This is the back half of a ball-shaped toy that tumbles on the floor. Datum: ball centre, x left, y back, z up, in mm.

- Skin: spheroid, 48 half-width along x, 45.5 radius, cut flat at x ±44.1 and z −42. Crown ridges 1.7 high run on from the front half at x ±23.2, and so does the belly, which stands 0.5 proud.
- Front half: meets it at y 0 with an inner lip 1.2 × 1.2. Screws from behind at (x, z) ±28, 30 and ±22.5, −30.5. Its upper bosses reach back to y 1.5. Foot tabs 2 thick sit in the seam at the lower pair.
- Shoulder journals: Ø11 at y −2, z 3.
- Three AAA cells behind a screwed door; sprung contacts need 6 beyond the cells' length.
- Speaker: Ø27, z 24. Slide switch: z −30.5, screws 19 apart.
- Circuit board: rests at y 10, screws at −20.5, −7.3 and −9.3, 4.5.
- Gearbox: rests at y 10 on 21, −12 and −15, −26.8, reaches back to y 16.2, reacts 0.3 N m.

100,000 a year.

Nearly everything here is reached from the front or the back, so I draw every feature to release along y and injection mould the shell in ABS without slides. The shoulder axis lies 2 mm ahead of the seam, so this half holds less than half of each opening, and that releases too.

The wall is 2.5 mm. At the seam it is relieved inside by 1.3 mm over 1.4 mm, which takes the front half's lip with 0.1 mm of play.

The battery well is 50.6 × 34.6 mm: the cells' length plus their contacts, and three cells side by side. Its 1.5 mm floor has its front face at y 16.8, clear of the gearbox. Two board bosses and one gearbox boss stand on that floor, and the other gearbox boss grows from the outer wall.

Deep wells bring the closing screws' heads to 1.8 mm behind the bosses' end faces, so short screws reach the front half. Hexagon pockets take steel nuts for the door, because its screws are undone often. A ring bored 27.2 mm centres the speaker behind a grille of 1.6 mm holes.

CAD program (FreeCAD, mm):

```python
"""Rear shell."""

import math

import FreeCAD as App
import Part
from FreeCAD import Vector

DRAFT = 0.7
WALL = 1.5
PLAY = 0.1
PILOT_D = 1.9
CLEAR_D = 2.6
BOSS_D = 5.0
HEAD_SEAT_D = 5.0
PILOT_DEPTH = 7.1
FORK_SIZE, FORK_SLOT = (5.0, 1.4), 1.2  # grips for the wires
BALL_R = 45.5
BALL_HALF_WIDTH = 48.0
SHOULDER_FLAT = 44.1
BOTTOM_FLAT = 42.0
SHELL = 2.5
LIP, LIP_LENGTH = 1.2, 1.2  # lap joint
SHOULDER_Y, SHOULDER_Z = -2.0, 3.0
BLEND = 2.0
RIDGE_X, RIDGE_R, RIDGE_HEIGHT, RIDGE_SPAN = 23.2, 2.4, 1.7, 36.0
BELLY_STEP = 0.5
BELLY_EDGE = [(0, -31.6), (13, -32), (25.5, -29), (34, -22.2), (40, -11), (42.3, -2.5), (44.6, 3.6)]
UPPER_SCREW = (28.0, 30.0)  # its well opens beside the crown ridge
LOWER_SCREW = (22.5, -30.5)
SHELL_SCREWS = [(side * x, z) for x, z in (UPPER_SCREW, LOWER_SCREW) for side in (1, -1)]
SCREW_FLOOR, UPPER_BOSS_Y, BOSS_WEB = 1.8, 1.5, 3.5
CELL_PITCH = 11.2
CELL_Z = -4.0
CELL_ROWS = [(CELL_Z + row * CELL_PITCH, plus) for row, plus in ((1, 1), (0, -1), (-1, 1))]  # z, and the end of the well at which its pip lies
WELL_LENGTH, WELL_HEIGHT, WELL_FLOOR = 50.6, 34.6, 18.3
CHEEK, CHEEK_HEIGHT, PIP_SLOT, SPRING_SLOT = 2.0, 8.0, 4.2, 7.0  # the cheeks stand 0.6 before a plus contact, so that only a pip reaches it
DIVIDER, DIVIDER_X = (9.0, 1.3, 3.0), 10.5
RIBBON_WIDTH = 8.0
RIBBON_T = 0.2
DOOR_MARGIN = 2.2
DOOR_WALL = 2.0
DOOR_SCREW_X, DOOR_SEAT_Y, DOOR_WEB, DOOR_CUP_D, DOOR_SCREW_CLEAR = 32.0, 29.6, 1.3, 8.0, 2.8
WASHER_POCKET = 4.0
NUT_FLATS, NUT_T, NUT_FLOOR, NUT_PLUG, NUT_BOSS_D = 5.0, 2.0, 1.7, 2.5, 8.6  # ISO 4032 M2.5
CONTACT_WIDTH = 9.6
CONTACT_SLOT = 0.6
TAB_Y = 3.3
TAB_WIDTH = 1.6
SPEAKER_Z, SPEAKER_Y, SPEAKER_D, SPEAKER_DEPTH = 24.0, 16.5, 27.0, 5.2
GRILLE_Z, GRILLE_PITCH, GRILLE_HOLE_D = 26.0, 3.4, 1.6
CLAMP_SCREW_X = 16.6
REAR_FORKS = [((24.0, -1.5), 11.0), ((-33.0, -19.0), 8.0)]  # for the supply's leads: x and z, and y of the tip
FOAM_FITTED = 1.35
SWITCH_Z = -30.5
SWITCH_Y = 24.5
SWITCH_SCREW_X = 9.5
SWITCH_TRAVEL = 2.2
SWITCH_RECESS, SWITCH_FLOOR = (15.0, 9.4), 27.7
THUMB_SIZE = (7.0, 6.4)
THUMB_FLANGE = 11.6
BOARD_AT = (-22.0, 3.0)
BOARD_Y = 10.0
BOARD_HOLES = [(1.5, -10.3), (12.7, 1.5)]
FOOT_X = LOWER_SCREW[0]
ANKLE_WIDTH = 9.0
ANKLE_T = 2.0
EAR_Y = BOARD_Y
EARS = [(21.0, -12.0), (-15.0, -26.8)]  # x and z in the ball: on the cover, on the case
HUB_D = 11.0
WELL_BACK = WELL_FLOOR - WALL
DOOR_FOOT_Y = DOOR_SEAT_Y - DOOR_WEB - WASHER_POCKET
NUT_Y = DOOR_FOOT_Y - NUT_FLOOR
NUT_BOSS_Y = NUT_Y - NUT_T - NUT_PLUG
CLAMP_Y = SPEAKER_Y - SPEAKER_DEPTH - FOAM_FITTED
BOSS_ENDS = [UPPER_BOSS_Y] * 2 + [ANKLE_T / 2] * 2  # at each shell screw
DOOR_SCREWS = [(side * DOOR_SCREW_X, CELL_Z) for side in (1, -1)]


def bends(corners):
    """Point and radius of each corner, with the directions in which the outline reaches and leaves it."""
    points = [Vector(x, 0, z) for x, z, _ in corners]
    found = []
    for i, point in enumerate(points):
        reach = (point - points[i - 1]).normalize()
        leave = (points[(i + 1) % len(points)] - point).normalize()
        found.append((point, corners[i][2], reach, leave))
    return found


def outline(corners, y):
    """The closed wire at that y. Corners are (x, z, radius), anticlockwise with x to the right and z up."""
    arcs = []
    for point, radius, reach, leave in bends(corners):
        point = point + Vector(0, y, 0)
        turn = reach.getAngle(leave) / 2
        setback = radius * math.tan(turn)
        middle = point + (leave - reach).normalize() * (radius / math.cos(turn) - radius)
        arcs.append((point - reach * setback, middle, point + leave * setback))
    edges = []
    for i, (start, middle, end) in enumerate(arcs):
        following = arcs[(i + 1) % len(arcs)][0]
        if (end - start).Length > 1e-6:
            edges.append(Part.Arc(start, middle, end).toShape())
        if (following - end).Length > 1e-6:
            edges.append(Part.LineSegment(end, following).toShape())
    return Part.Wire(edges)


def grown(corners, by):
    """The corners of the outline offset outwards; sharp corners stay sharp."""
    moved = []
    for point, radius, reach, leave in bends(corners):
        turn = reach.x * leave.z - reach.z * leave.x
        point = point + (reach - leave) * (by / turn)
        moved.append((point.x, point.z, max(radius + math.copysign(by, turn), 0) if radius else 0))
    return moved


def prism(corners, y, depth, angle=0.0):
    """The outline drawn forward from that y, or back if depth is negative; with an angle it narrows as it goes."""
    base = outline(corners, y)
    if not angle:
        return Part.Face(base).extrude(Vector(0, -depth, 0))
    end = outline(grown(corners, -abs(depth) * math.tan(math.radians(angle))), y - depth)
    return Part.makeLoft([base, end], True, True)


def pin(y, at, d, depth, angle=0.0):
    """A round of that diameter at that y, drawn out like a prism."""
    base, way = Vector(at[0], y, at[1]), Vector(0, -math.copysign(1, depth), 0)
    if not angle:
        return Part.makeCylinder(d / 2, abs(depth), base, way)
    return Part.makeCone(d / 2, d / 2 - abs(depth) * math.tan(math.radians(angle)), abs(depth), base, way)


def screw_hole(y, at, d, depth):
    """A drafted hole with a lead-in."""
    return pin(y, at, d, depth, 0.5).fuse(pin(y, at, d + 0.6, math.copysign(0.4, depth), 45))


def oblong(width, height, radius=0.0, at=(0, 0)):
    return [(at[0] + i * width / 2, at[1] + j * height / 2, radius) for i, j in ((1, -1), (1, 1), (-1, 1), (-1, -1))]


def fork(tip, at, depth, grip):
    """A blade that runs from its tip to its root; its tapered slot grips the wires, which pass along Y."""
    return prism(oblong(*FORK_SIZE, at=at), tip, depth, -0.5).cut(prism(oblong(FORK_SLOT, 4, at=at), tip, grip, 1.5))


def hexagon(flats, at):
    radius = flats / 2 / math.cos(math.radians(30))
    turns = [math.radians(60 * i) for i in range(6)]
    return [(at[0] + radius * math.cos(turn), at[1] + radius * math.sin(turn), 0) for turn in turns]


def mirrored(half):
    """The points of the other half of a symmetric outline, without those on the middle line."""
    return [(-x, y) for x, y in half[::-1] if x]


def spheroid(height):
    """The ball's surface raised by height."""
    a, b = BALL_HALF_WIDTH + height, BALL_R + height
    arc = Part.ArcOfEllipse(Part.Ellipse(Vector(0, 0, 0), a, b), math.pi, 2 * math.pi)
    axis = Part.LineSegment(Vector(a, 0, 0), Vector(-a, 0, 0))
    profile = Part.Face(Part.Wire([arc.toShape(), axis.toShape()]))
    return profile.revolve(Vector(0, 0, 0), Vector(1, 0, 0), 360)


def flats(height):
    """What lies within the flats at the shoulders and between the feet."""
    corners = oblong(2 * (SHOULDER_FLAT + height), 120, at=(0, 60 - BOTTOM_FLAT - height))
    return prism(corners, 0, 60, 1).fuse(prism(corners, 0, -60, 1))


def ball(height):
    return spheroid(height).common(flats(min(height, 0)))


def skin_y(x, z, height=0.0):
    """How far the raised surface lies from the seam."""
    return (BALL_R + height) * math.sqrt(1 - (x / (BALL_HALF_WIDTH + height)) ** 2 - (z / (BALL_R + height)) ** 2)


def through(corners):
    """The outline carried from the seam out through the shell."""
    return prism(corners, 0, -60)


def patch(corners, outer, inner):
    """The layer between two heights of the skin, within an outline."""
    return spheroid(outer).common(through(corners)).cut(spheroid(inner))


def ridge(x):
    radius = skin_y(x, 0, RIDGE_HEIGHT - RIDGE_R)
    centre, way = Vector(0, 0, 0), Vector(-1, 0, 0)
    start = App.Placement(Vector(x, 0, radius), App.Rotation(Vector(0, 0, -1), Vector(-1, 0, 0), Vector(0, 1, 0), "ZXY"))
    disc = Part.Face(Part.Wire(Part.makeCircle(RIDGE_R)))
    disc.Placement = start
    cap = Part.makeSphere(RIDGE_R, Vector(0, 0, 0), Vector(0, 0, 1), 0, 90, 360)
    cap.Placement = start
    cap.rotate(centre, way, RIDGE_SPAN)
    return disc.revolve(centre, way, RIDGE_SPAN).fuse(cap)


def skin():
    """The shell's outer body, with the raised belly and the crown ridges."""
    sections = []  # the belly's edge stands square on the skin
    for y in (8, 50):
        points = [Vector(x * y / skin_y(x, z), y, z * y / skin_y(x, z)) for x, z in mirrored(BELLY_EDGE) + BELLY_EDGE]
        edge = Part.BSplineCurve()
        edge.interpolate(points)
        up = Vector(0, 0, y)
        rest = Part.makePolygon([points[-1], points[-1] + up, points[0] + up, points[0]])
        sections.append(Part.Wire([edge.toShape()] + rest.Edges))
    cone = Part.makeLoft(sections, True, True)

    body = spheroid(0).common(Part.makeBox(140, 70, 140, Vector(-70, 0, -70)))
    body = body.fuse([ridge(RIDGE_X), ridge(-RIDGE_X)]).removeSplitter()
    # Blend the ridges' feet, but not the joint between a ridge and its round end
    feet = []
    for edge in body.Edges:
        middle = edge.CenterOfMass
        if middle.y > 0.3 and abs(math.degrees(math.atan2(middle.y, middle.z)) - RIDGE_SPAN) > 0.1:
            feet.append(edge)
    body = body.makeFillet(BLEND, feet)

    belly = spheroid(BELLY_STEP).common(through(oblong(120, 60, at=(0, BELLY_EDGE[-1][1] - 30)))).cut(cone)
    return body.fuse(belly).removeSplitter().common(flats(0))


def boss(at, y, d=BOSS_D):
    """A drafted boss that ends at y and runs out into the shell's wall."""
    return pin(y, at, d, -55, -0.5).common(spheroid(-SHELL / 2))


def pilot(at, y, d=PILOT_D, depth=None):
    """The hole in a shell's boss, cored down to the wall."""
    return screw_hole(y, at, d, -(depth or skin_y(*at, -SHELL) - y - 2))


def shoulder_holes():
    """Bearings for the hubs."""
    return Part.makeCylinder((HUB_D + 0.3) / 2, 140, Vector(-70, SHOULDER_Y, SHOULDER_Z), Vector(1, 0, 0))


def ankle_slots():
    width, thickness = ANKLE_WIDTH + 0.6, 2 * LIP_LENGTH + 0.4
    return [Part.makeBox(width, thickness, 36.5, Vector(side * FOOT_X - width / 2, -thickness / 2, -70)) for side in (1, -1)]


def door_outline():
    x, z = WELL_LENGTH / 2 + DOOR_MARGIN, WELL_HEIGHT / 2 + DOOR_MARGIN
    r = (DOOR_CUP_D + 1.2) / 2
    end = DOOR_SCREW_X + r
    right = [(x, -z, 3.5), (x, -r, 1.2), (end, -r, r), (end, r, r), (x, r, 1.2), (x, z, 3.5)]
    left = [(-px, -pz, radius) for px, pz, radius in right]
    return [(px, CELL_Z + pz, radius) for px, pz, radius in right + left]


def contact_places():
    """End of the well, middle and width of each contact: terminal and bridge at either end."""
    return [(end, CELL_Z + end * offset_z, width) for end in (1, -1) for offset_z, width in ((CELL_PITCH, CONTACT_WIDTH), (-CELL_PITCH / 2, CONTACT_WIDTH + CELL_PITCH))]


def battery_well():
    """The room for three AAA cells. The contacts slide down T-slots, and their tabs and lugs pass the floor."""
    cheeks, deep = WELL_LENGTH / 2 - CHEEK, CHEEK_HEIGHT + 1
    room = prism(oblong(2 * cheeks, WELL_HEIGHT, at=(0, CELL_Z)), WELL_FLOOR, -30, -DRAFT)
    parts = [prism(oblong(WELL_LENGTH + 0.3, WELL_HEIGHT + 0.3, at=(0, CELL_Z)), WELL_FLOOR + CHEEK_HEIGHT, -22, -DRAFT)]
    for end, z, width in contact_places():
        x = end * (WELL_LENGTH - CONTACT_SLOT) / 2
        parts.append(prism(oblong(CONTACT_SLOT, width + PLAY, at=(x, z)), WELL_FLOOR, -deep, -0.5))
        parts.append(prism(oblong(CONTACT_SLOT, 2 * TAB_Y + TAB_WIDTH + 0.4, at=(x, z)), WELL_FLOOR, WALL))
    for z, plus in CELL_ROWS:
        for end, width in ((plus, PIP_SLOT), (-plus, SPRING_SLOT)):
            x = end * (cheeks - 1)
            side = [(WELL_FLOOR, width / 2), (WELL_FLOOR + CHEEK_HEIGHT - 1, width / 2 + 0.07), (WELL_FLOOR + deep, width / 2 + 1.2)]
            points = [Vector(x, y, z - out) for y, out in side] + [Vector(x, y, z + out) for y, out in side[::-1]]
            profile = Part.Face(Part.makePolygon(points + points[:1]))
            parts.append(profile.extrude(Vector(end * (CHEEK + 1 - CONTACT_SLOT / 2), 0, 0)))
    for part in parts:
        room = room.fuse(part)
    room = room.cut([prism(oblong(*DIVIDER[:2], at=(side * DIVIDER_X, CELL_Z + row * CELL_PITCH / 2)), WELL_FLOOR, -DIVIDER[2]) for side in (1, -1) for row in (1, -1)])
    # A channel for the ribbon, and the slot that its end passes
    room = room.fuse(prism(oblong(RIBBON_WIDTH + 1, WELL_HEIGHT, at=(0, CELL_Z)), WELL_FLOOR, RIBBON_T))
    room = room.fuse(prism(oblong(RIBBON_WIDTH + 1, 1.0, at=(0, CELL_Z - WELL_HEIGHT / 2 + 0.5)), WELL_FLOOR, WALL))
    return room.removeSplitter()


def grille():
    spots = [Vector(column + row % 2 / 2, 0, row * math.sqrt(3) / 2) * GRILLE_PITCH for row in range(-2, 3) for column in range(-3, 3)]
    return [pin(SPEAKER_Y, (spot.x, GRILLE_Z + spot.z), GRILLE_HOLE_D, -30) for spot in spots if spot.Length < 2.1 * GRILLE_PITCH]


def rear_pockets():
    """What is open to the outside of the rear shell beside the well: door seat, screw wells and switch recess."""
    pockets = [through(door_outline()).cut(spheroid(-DOOR_WALL))]
    pockets += [pin(DOOR_FOOT_Y, at, DOOR_CUP_D + 2 * PLAY, -15, -DRAFT) for at in DOOR_SCREWS]
    pockets += [pin(y + SCREW_FLOOR, at, HEAD_SEAT_D, -45, -0.5) for at, y in zip(SHELL_SCREWS, BOSS_ENDS)]
    return pockets + [prism(oblong(*SWITCH_RECESS, 1.5, (0, SWITCH_Z)), SWITCH_FLOOR, -12, -2)]


inside = spheroid(-SHELL / 2)
clamp_screws = [(side * CLAMP_SCREW_X, SPEAKER_Z) for side in (1, -1)]
switch_screws = [(side * SWITCH_SCREW_X, SWITCH_Z) for side in (1, -1)]
well_screws = [(BOARD_AT[0] + x, BOARD_AT[1] + z) for x, z in BOARD_HOLES] + EARS[:1]

shell = skin().cut(ball(-SHELL))
shell = shell.cut(ball(-LIP).common(Part.makeBox(140, 70, 140, Vector(-70, LIP_LENGTH + 2 * PLAY - 70, -70))))

# Speaker seat
seat = boss((0, SPEAKER_Z), SPEAKER_Y - 2, SPEAKER_D + 2.6)
seat = seat.cut(pin(SPEAKER_Y, (0, SPEAKER_Z), SPEAKER_D - 1.6, -30, 0.5))
seat = seat.cut(pin(SPEAKER_Y, (0, SPEAKER_Z), SPEAKER_D + 2 * PLAY, 3, -DRAFT))
shell = shell.fuse(seat)

# Battery well, the ledge under the door and the nuts' bosses
shell = shell.fuse(prism(oblong(WELL_LENGTH + 2 * WALL, WELL_HEIGHT + 2 * WALL, WALL, (0, CELL_Z)), WELL_BACK, -30, -DRAFT).common(inside))
shell = shell.fuse(patch(grown(door_outline(), WALL), -SHELL / 2, -DOOR_WALL - WALL))
shell = shell.fuse([boss(at, y, d) for at in DOOR_SCREWS for y, d in ((DOOR_FOOT_Y - WALL, DOOR_CUP_D + 3.2), (NUT_BOSS_Y, NUT_BOSS_D))])
shell = shell.fuse(prism(oblong(2 * DOOR_SCREW_X, BOSS_WEB, at=(0, CELL_Z)), NUT_BOSS_Y + 0.5, NUT_BOSS_Y - NUT_Y - 1, -0.5))

# Bosses
shell = shell.fuse([boss(at, y, HEAD_SEAT_D + 2 * WALL) for at, y in zip(SHELL_SCREWS, BOSS_ENDS)])
shell = shell.fuse([boss(at, CLAMP_Y) for at in clamp_screws])
shell = shell.fuse([pin(BOARD_Y, at, BOSS_D, BOARD_Y - WELL_BACK - 0.5, -0.5) for at in well_screws])
shell = shell.fuse(boss(EARS[1], EAR_Y))
shell = shell.fuse(prism(oblong(WALL, 4, at=(EARS[1][0], EARS[1][1] + 3)), WELL_BACK, -30, -0.5).common(inside))
shell = shell.fuse([fork(y, at, y - (WELL_BACK + 0.5 if abs(at[0]) < WELL_LENGTH / 2 else 30), -4).common(inside) for at, y in REAR_FORKS])
shell = shell.fuse(prism(oblong(SWITCH_RECESS[0] + 2.6, SWITCH_RECESS[1] + 2.6, 2.5, (0, SWITCH_Z)), SWITCH_FLOOR - WALL, -12, -2).common(inside))
shell = shell.fuse([boss(at, SWITCH_Y, 4.2) for at in switch_screws])
shell = shell.removeSplitter()

# Pockets and holes
shell = shell.cut([battery_well(), *rear_pockets()])
shell = shell.cut(grille())
shell = shell.cut([pin(y, at, CLEAR_D, -SCREW_FLOOR) for at, y in zip(SHELL_SCREWS, BOSS_ENDS)])
shell = shell.cut([pin(DOOR_FOOT_Y, at, DOOR_SCREW_CLEAR, NUT_FLOOR) for at in DOOR_SCREWS])
shell = shell.cut([prism(hexagon(NUT_FLATS + PLAY, at), NUT_Y, NUT_Y - NUT_BOSS_Y, -0.5) for at in DOOR_SCREWS])
shell = shell.cut([pilot(at, CLAMP_Y) for at in clamp_screws] + [pilot(EARS[1], EAR_Y)])
shell = shell.cut([pilot(at, BOARD_Y, depth=PILOT_DEPTH) for at in well_screws])
shell = shell.cut([pilot(at, SWITCH_Y, 1.6, 5.1) for at in switch_screws])
shell = shell.cut(prism(oblong(THUMB_SIZE[0] + SWITCH_TRAVEL + 0.6, THUMB_SIZE[1] + 0.4, 1.0, (0, SWITCH_Z)), SWITCH_FLOOR, WALL))
shell = shell.cut(prism(oblong(THUMB_FLANGE + SWITCH_TRAVEL + 0.6, THUMB_SIZE[1] + 0.6, 1.0, (0, SWITCH_Z)), SWITCH_FLOOR - WALL, 3, -DRAFT))
shell = shell.cut(shoulder_holes())
shell = shell.cut(ankle_slots())

result = shell.removeSplitter()
Part.show(result)
```
